Needed: 300,000 wheels a year for the gear that swings a fan's head. Heights are from the wheel's mid-plane.

- Worm: single start, module 0.7, 8 mm outside diameter, lead angle 6°, axis 20.8 mm from the wheel's. It turns at 1,250 rpm; the wheel must turn at 25 rpm.
- The wheel turns round a 12 mm pin. Two opposite 4 mm balls in the pin, 2.5 mm above mid-plane, are pressed outward by a spring until their tips are 7 mm from the axis.
- The balls must carry 0.19 Nm from wheel to pin, slip above that, and come free when the pin is lifted. They must catch again within a sixth of a turn.
- Supports: a ring 16.6 mm across at −5.15 mm; a lid at +5.3 mm.
- Greased, running whenever the fan runs.

The speeds ask for 1,250 / 25 = 50 teeth. Acetal suits a greased wheel that rubs all day on a steel worm and on its pin.

At 0.19 Nm the tooth load is 0.19 / 0.0175 = 11 N, which is small. That allows straight teeth, so the mould opens without turning. The price is contact on a short patch in the middle of the 6 mm face, and 0.2 mm of backlash makes room for the worm's 6° slant.

The hub is 10 mm high, which leaves 0.45 mm between its supports. Its 12.24 mm bore has six notches, one every 60°, about 0.9 mm deep. Their rounded sides let the balls climb out when the head is held. They are open at the top, so the balls leave freely as the pin rises. A 2.4 mm web joins hub and rim, fed from the hub so that the teeth stay round.

The part in FreeCAD (millimetres):

```python
"""Worm wheel."""

from math import acos, cos, degrees, pi, radians, sin, tan

import FreeCAD as App
import Part
from FreeCAD import Vector

DRAFT = 0.6
WALL = 2.4
MODULE = 0.7
WHEEL_TEETH = 50
WHEEL_T, WHEEL_HUB, WHEEL_BACKLASH = 6, 10, 0.2
CLUTCH_D = 12
BALL_D, BALL_R, BALL_Z, NOTCH_D = 4, 5, 2.5, 4.6
SLOPE = tan(radians(DRAFT))


def polar(r, angle, z=0):
    return Vector(r * cos(radians(angle)), r * sin(radians(angle)), z)


def teeth(count, backlash):
    """The outline of an involute spur gear, 20 degrees."""
    pitch, pressure = MODULE * count / 2, radians(20)
    base, tip, root = pitch * cos(pressure), pitch + MODULE, pitch - MODULE * 1.25
    thick = MODULE * pi / 2 - backlash
    half = lambda r: degrees(thick / 2 / pitch + tan(pressure) - pressure - tan(acos(base / r)) + acos(base / r))
    middle = (root + tip) / 2
    edges = []
    for k in range(count):
        at = (k + 0.5) * 360 / count
        following = (k + 1.5) * 360 / count
        start, end = polar(root, at - half(root)), polar(root, at + half(root))
        tip_start, tip_end = polar(tip, at - half(tip)), polar(tip, at + half(tip))
        edges += [
            Part.Arc(start, polar(middle, at - half(middle)), tip_start).toShape(),
            Part.LineSegment(tip_start, tip_end).toShape(),
            Part.Arc(tip_end, polar(middle, at + half(middle)), end).toShape(),
            Part.LineSegment(end, polar(root, following - half(root))).toShape(),
        ]
    return Part.Wire(edges)


hub, rim = CLUTCH_D / 2 + 2.6, MODULE * WHEEL_TEETH / 2 - 3
wheel = Part.Face(teeth(WHEEL_TEETH, WHEEL_BACKLASH)).extrude(Vector(0, 0, WHEEL_T))
wheel.translate(Vector(0, 0, -WHEEL_T / 2))
for side in (-1, 1):
    wheel = wheel.cut(Part.makeCylinder(rim, WHEEL_T, Vector(0, 0, side * WALL / 2), Vector(0, 0, side)))

# the hub, drafted both ways from the middle
profile = Part.makePolygon([
    Vector(0, 0, -WHEEL_HUB / 2),
    Vector(hub, 0, -WHEEL_HUB / 2),
    Vector(hub + SLOPE * WHEEL_HUB / 2, 0, 0),
    Vector(hub, 0, WHEEL_HUB / 2),
    Vector(0, 0, WHEEL_HUB / 2),
    Vector(0, 0, -WHEEL_HUB / 2),
])
bosses = Part.Face(profile).revolve(Vector(0, 0, 0), Vector(0, 0, 1), 360)
bore = Part.makeCylinder(CLUTCH_D / 2 + 0.12, 2 * WHEEL_HUB, Vector(0, 0, -WHEEL_HUB))

# notches, which the balls leave if the head is held
notches = [
    Part.makeCylinder(
        NOTCH_D / 2,
        WHEEL_HUB,
        polar(BALL_R + (BALL_D - NOTCH_D) / 2, k * 60, BALL_Z - BALL_D / 2 - 0.5),
    )
    for k in range(6)
]

result = wheel.fuse(bosses).cut(bore)
for notch in notches:
    result = result.cut(notch)
Part.show(result)
```
